- A shaft's bearing housing enters a water tank through its 1.5 mm end wall. This part joins the housing to the wall. Datum: the wall's outer face, on the shaft's axis.
- The housing's spigot is 61.94 mm across and reaches through to 0.8 inside the datum.
- An O-ring, 58 x 2.5, sits in the spigot with its middle 15.2 out.
- The housing's flange, 104 across, clamps a 1 mm panel against this part, 28.2 out. Four M6 screws on an 88 mm circle reach 11 mm past that face.
- Load: about 230 N of weight and a torque of up to 40 N m about the axis.
- Water at 60 °C, 90 mm deep over the axis.
- The housing must come out for new seals.
- Yearly need: 100.

A 1.5 mm wall can neither seal an O-ring nor hold threads, so it gets a thick ring, turned and bored from 304 bar and welded in. A 72 mm lip sits in the wall's hole and centres the ring.

Welding draws the bore in beside the seam. I relieve it there to 63 mm, up to 7 mm out, and it narrows to 62 by 8 mm. The O-ring's groove starts at 13.5, so it seals on the true 62 mm bore. A 1 mm chamfer at the mouth leads the ring in.

The outside matches the flange's 104 mm. Four M6 threads are 16 deep, for the screws' 11; they end 12 mm short of the wall, so they can't leak. At 40 N m each screw takes 40 / (4 x 0.044) = 227 N, which the clamped joint holds by friction.

CAD program (build123d, mm):

```python
"""Housing pad. Its bore is relieved beside the weld, which draws it in."""

import math
from build123d import *

SKIN = 1.2
PANEL_T = 1
TANK_T = 1.5
POST_W = 57
TANK_L = 566
TANK_X = -367
DRIVE_WALL = TANK_X + TANK_L / 2
BULKHEAD = -POST_W + SKIN + PANEL_T  # its dry face
PAD_D, PAD_BORE, PAD_LIP, PAD_PCD, PAD_RELIEF = 104, 62, 72, 88, (63, 7)
PAD_L = BULKHEAD - PANEL_T - DRIVE_WALL
UP = (Align.CENTER, Align.CENTER, Align.MIN)


def bolt_circle(d):
    return [(d / 2 * math.cos(a), d / 2 * math.sin(a)) for a in (math.radians(45 + 90 * k) for k in range(4))]


def flat(points, plane=Plane.XY):
    """A face through points, which faces the way of its plane."""
    area = sum(a[0] * b[1] - a[1] * b[0] for a, b in zip(points, [*points[1:], points[0]]))
    return Face(Wire.make_polygon([plane.from_local_coords(p) for p in (points if area > 0 else points[::-1])]))


def profile(*corners):
    """Half the section of a turned piece, through (diameter, z) or (diameter, z, chamfer)."""
    spots, points = [Vector(c[0] / 2, c[1]) for c in corners], []
    for k, (corner, spot) in enumerate(zip(corners, spots)):
        neighbours = (spots[k - 1], spots[(k + 1) % len(spots)])
        points += [spot + (n - spot).normalized() * corner[2] for n in neighbours] if len(corner) > 2 else [spot]
    return flat([(p.X, p.Y) for p in points], Plane.XZ)


def post(d, z0, z1, places=((0, 0),), mode=Mode.ADD):
    with Locations(*places), Locations((0, 0, min(z0, z1))):
        Cylinder(d / 2, abs(z1 - z0), align=UP, mode=mode)


def bore(d, z0, z1, places=((0, 0),)):
    post(d, z0, z1, places, Mode.SUBTRACT)


wide, deep = PAD_RELIEF
with BuildPart() as part:
    revolve(profile((wide, -TANK_T, 0.7), (PAD_LIP, -TANK_T, 0.3), (PAD_LIP, 0), (PAD_D, 0), (PAD_D, PAD_L, 0.5), (PAD_BORE, PAD_L, 1), (PAD_BORE, deep + 1), (wide, deep)), Axis.Z)
    bore(6, PAD_L - 16, PAD_L, bolt_circle(PAD_PCD))

result = part.part
```
